We need something to protect the thin plastic belly of a small aircraft where it rests on the rear half of its launching cradle. The cradle's track is flat, 25 mm wide and centred 100 mm left of the aircraft's centreline, and touches the belly between 530 and 810 mm aft of the nose; a lid that must open freely has its edge 88 mm from the centreline. Inside the belly, a 3 mm plywood bay wall stands along the track's middle and backs it. During the launch the push acts below the balance point and presses the tail down, with about 160 N on this side, while the aircraft slides forward off the track. Thirty a year.

This is a wear surface and little else. A strip 14 mm wide and 260 mm long, centred on the track, leaves 5 mm to the lid's edge. It follows the curved belly, which also rises outward by over 1 mm across the strip, so a flat, level track bears on only part of its length, and first on its inner edge. That edge soon rubs down to a flat; once this is 2 mm wide, even over 20 mm the 160 N makes just 4 N/mm². The flat lies about 4.5 mm inboard of the bay wall, so strip and belly also bend there. By then the belly's curve has made it over 40 mm long, and the two, glued together 2.5 mm thick, see about 160 × 4.5 / (40 × 2.5² / 6) = 17 N/mm², where either plastic bears some 40. Strength therefore doesn't set the thickness; 1.5 mm is there to be worn away before the belly is. The track reaches 5.5 mm further in than the strip, where the belly hangs about 0.5 mm lower, so the strip must be renewed before its inner edge has lost 1 mm.

I choose nylon because it slides easily and resists abrasion. The belly curves along the strip, so it is sintered to that curve and lies down without being forced. A flat strip sprung into place would keep pulling at its ends.

Both ends are full half-rounds. A square corner is where a thin strip starts to peel when something rubs along it.

CAD program (build123d, mm):

```python
"""Left rear skid."""

import math
from bisect import bisect
from functools import cache
from build123d import *

LOWER = -1
SECTIONS = [(0, -9, 909, 148, 16, 52), (18, -3, 908, 147, 16, 51), (36, 16, 906, 144, 15, 48), (52, 36, 903, 140, 14, 44), (69, 55, 898, 135, 13, 38),
            (94, 78, 888, 126, 11, 29), (119, 97, 876, 117, 9, 21), (168, 130, 851, 100, 5, 10), (217, 160, 825, 86, 2, 4), (266, 188, 800, 74, 1, 2),
            (323, 219, 781, 64, 0, 2), (382, 250, 777, 57, 0, 2), (454, 289, 782, 52, 0, 2), (527, 327, 793, 48, 0, 2), (600, 366, 808, 45, 0, 2),
            (700, 419, 833, 42, 0, 2), (790, 467, 858, 40, 0, 2), (878, 514, 885, 38, 0, 2), (1060, 611, 941, 34, 0, 2), (1240, 707, 996, 30, 0, 2),
            (1428, 807, 1054, 26, 0, 2)]
CAMBER, REFLEX = 0.28, 0.6  # self-stable camber line, which dips under the chord behind 60 % and trims the wing at cruising speed
CHORD_STEPS = 28
BODY_X = 320
SKIN, SHELL = 0.6, 1.0  # panel skins and body shells
GLUE = 0.15
WALL_X = 100
REAR_SKID = (WALL_X, 670, 14, 260)
SKID_THICK = 1.5


def smooth_curve(xs, ys):
    """A natural cubic spline through the points, as a function of x."""
    bend, sweep = [0.0] * len(xs), [0.0] * len(xs)
    for i in range(1, len(xs) - 1):
        a, b = xs[i] - xs[i - 1], xs[i + 1] - xs[i]
        pivot = 2 * (a + b) + a * sweep[i - 1]
        sweep[i], bend[i] = -b / pivot, (6 * ((ys[i + 1] - ys[i]) / b - (ys[i] - ys[i - 1]) / a) - a * bend[i - 1]) / pivot
    for i in range(len(xs) - 2, 0, -1):
        bend[i] += sweep[i] * bend[i + 1]

    @cache
    def at(x):
        i = min(max(bisect(xs, x) - 1, 0), len(xs) - 2)
        step = xs[i + 1] - xs[i]
        t = (x - xs[i]) / step
        return (1 - t) * ys[i] + t * ys[i + 1] + step ** 2 / 6 * (((1 - t) ** 3 - (1 - t)) * bend[i] + (t ** 3 - t) * bend[i + 1])
    return at


SPAN_X, *SPAN_COLUMNS = zip(*[(-x, *rest) for x, *rest in SECTIONS[:0:-1]], *SECTIONS)
lead, trail, depth, hump, tail = (smooth_curve(SPAN_X, column) for column in SPAN_COLUMNS)


def sin(degrees):
    return math.sin(math.radians(degrees))


def cos(degrees):
    return math.cos(math.radians(degrees))


def spread(first, last, steps):
    return [first + (last - first) * k / steps for k in range(steps + 1)]


def aerofoil(front, back, deep, crown, full, turn, face):
    """Station and height on a section: NACA four-digit thickness on a reflexed camber line. turn runs from 0 at the nose to 180 at the tail."""
    u = (1 - cos(turn)) / 2
    half = 5 * deep * (0.2969 * sin(turn / 2) - 0.126 * u - 0.3516 * u ** 2 + 0.2843 * u ** 3 - 0.1036 * u ** 4) + full * u ** 4 * cos(turn / 2)
    camber = CAMBER * (back - front) * (1 - crown / hump(0)) * u * (1 - u) * (REFLEX - u) + crown * sin(180 * u) ** 2
    return front + u * (back - front), camber + face * half


def skin_point(x, turn, face, out=0):
    """Station and height of a point that lies `out` beyond the inside of the skins."""
    def inside(x, turn):
        return aerofoil(lead(x) + SKIN, trail(x) - SKIN, depth(x), hump(x), tail(x), turn, face)
    (station, z), before, after, inboard, outboard = inside(x, turn), inside(x, turn - 0.01), inside(x, turn + 0.01), inside(x - 0.5, turn), inside(x + 0.5, turn)
    run = math.dist(before, after) * face
    aft, up = (before[1] - after[1]) / run, (after[0] - before[0]) / run
    reach = out * math.hypot(1, (outboard[0] - inboard[0]) * aft + (outboard[1] - inboard[1]) * up)
    return station + aft * reach, z + up * reach


def contour(x, face, out, turns=(0, 180), surface=skin_point):
    """The section's curve at x, from one turn to another."""
    steps = round(CHORD_STEPS * (turns[1] - turns[0]) / 180)
    points = [Vector(x, -station, z) for station, z in (surface(x, turn, face, out) for turn in spread(*turns, steps))]
    ends = [Vector(0, 0, points[1].Z), Vector(0, 0, -points[-2].Z)] if turns == (0, 180) and surface is skin_point else None
    return Edge.make_spline(points, ends, parameters=list(range(steps + 1)), scale=False)


def band(outer, inner):
    """Two curves, joined at their ends."""
    return Wire([outer, inner, *(Edge.make_line(outer @ end, inner @ end) for end in (0, 1) if (outer @ end - inner @ end).length > 1e-6)])


def span_steps(first, last):
    """Sections at even steps that run on past both ends."""
    step = 14 if abs(first) <= BODY_X else 45
    return [k * step for k in range(math.floor(first / step) - 1, math.ceil(last / step) + 2)]


@cache
def layer(first, last, face, outer, inner, turns=(0, 180)):
    """A layer of the upper or lower face, between two distances from the inside of the skins."""
    return Solid.make_loft([band(contour(x, face, outer, turns), contour(x, face, inner, turns)) for x in span_steps(first, last)])


BELLY_TURNS = (18, 150)


def at(x, station, z=0):
    return Pos(x, -station, z)


def patch(sketch, outer, inner, turns=BELLY_TURNS, face=LOWER):
    """The part of a layer that lies within a plan outline."""
    box = sketch.bounding_box()
    with BuildPart() as part:
        add(layer(round(box.min.X), round(box.max.X), face, outer, inner, turns))
        extrude(sketch, amount=depth(0), both=True, mode=Mode.INTERSECT)
    return part.part


@cache
def make_right_rear_skid():
    """A wear strip under the bay wall, for the catapult's cradle."""
    x, station, width, length = REAR_SKID
    with BuildSketch() as outline:
        with Locations((x, -station)):
            SlotOverall(length, width, rotation=90)
    return patch(outline.sketch, SHELL + GLUE + SKID_THICK, SHELL + GLUE)


piece = make_right_rear_skid()
plane = Plane.YZ

with BuildPart() as part:
    mirror(piece, about=plane)

result = part.part
```
